In a folding mast's joint, a motor on a turning plate drives a pinion round a fixed gear, and the pinion's shaft needs a bearing at its far end. Take the joint's axis and the plate's underside as datum. The shaft stands at radius 51.25; its 10 mm journal lies 16 to 22 mm below the plate and runs in a bush 12 mm across and 6 mm long. The pinion is 25 mm across its tips and the fixed gear 82.5 mm; both lie 4 to 16 mm below the plate. A fixed floor lies 23 mm below it, and a fixed ring stands outside radius 65. The plate has M5 threads at the same radius, 30° to each side of the shaft. At peak torque the teeth push with 2 kN. Two a year, shielded from dirt.

With the teeth 10 mm below the plate and the motor's face 8 mm above it, a free shaft end would bend under 2 kN × 18 mm, or 367 MPa in a 10 mm shaft. A second bearing beyond the pinion takes about 1.3 kN of the load instead.

Only 7 mm are free between gear and floor. The bridge is 6 mm thick there, which leaves 0.5 mm on either side and equals the bush's length.

Seen from above it is an arc, 18 mm wide, so it follows the gap between gear and ring as the joint turns. Two 16 mm posts reach up to the plate. They pass the fixed gear by 2 mm and the pinion by 6 mm.

Posts and arc are milled from one piece of 6061, so bush bore and post faces stay true to each other. The M5 heads are sunk 5.5 mm, clear of the floor.

The part in OpenSCAD (millimetres):

```openscad
// Pinion bridge. The joint's axis is z, and the plate's underside lies at z = 6.

$fn = 96;
eps = 0.01;

CLEARANCE = 5.5;    // M5
COUNTERBORE = 10;
LEAD = 0.5;  // lead-in chamfer
FOLD_PLATE_Z = 6;
FOLD_MODULE = 1.25;
FOLD_TEETH = 64;
PINION_TEETH = 18;
FOLD_CENTRES = FOLD_MODULE * (FOLD_TEETH + PINION_TEETH) / 2;
// carries the pinion's shaft at its far end
BRIDGE_W = 18;
BRIDGE_Z = -16.5;
BRIDGE_ANGLE = 30;
seat = 12;
thick = 6;

function at_angles(radius, angles) = [for (a = angles) radius * [cos(a), sin(a)]];

// Points from angle a towards b, without the last one.
function arc(centre, r, a, b, n = $fn / 2) =
    [for (i = [0 : n - 1]) let (t = a + (b - a) * i / n) centre + r * [cos(t), sin(t)]];

BRIDGE_POSTS = at_angles(FOLD_CENTRES, [-BRIDGE_ANGLE, BRIDGE_ANGLE]);

module slot_arc(radius, angle, width) {
    ends = at_angles(radius, [-angle, angle]);
    polygon(concat(
        arc([0, 0], radius + width / 2, -angle, angle),
        arc(ends[1], width / 2, angle, angle + 180),
        arc([0, 0], radius - width / 2, angle, -angle),
        arc(ends[0], width / 2, 180 - angle, 360 - angle)
    ));
}

// Both cutters enter at z = 0 and go up.
module bored(d, depth) {
    translate([0, 0, -eps])
        cylinder(h = depth + 2 * eps, d = d);
    translate([0, 0, -eps])
        cylinder(h = LEAD + eps, r1 = d / 2 + LEAD + eps, r2 = d / 2);
}

module counterbored(depth, head) {
    translate([0, 0, -eps]) {
        cylinder(h = depth + 2 * eps, d = CLEARANCE);
        cylinder(h = head + eps, d = COUNTERBORE);
    }
}

module bridge() {
    translate([0, 0, BRIDGE_Z])
        difference() {
            union() {
                linear_extrude(height = thick)
                    slot_arc(FOLD_CENTRES, BRIDGE_ANGLE, BRIDGE_W);
                for (p = BRIDGE_POSTS)
                    translate([p[0], p[1], thick / 2])
                        cylinder(h = FOLD_PLATE_Z - BRIDGE_Z - thick / 2, r = BRIDGE_W / 2 - 1);
            }
            translate([FOLD_CENTRES, 0, 0])
                bored(seat, thick);
            for (p = BRIDGE_POSTS)
                translate(p)
                    counterbored(FOLD_PLATE_Z - BRIDGE_Z, 5.5);
        }
}

bridge();
```
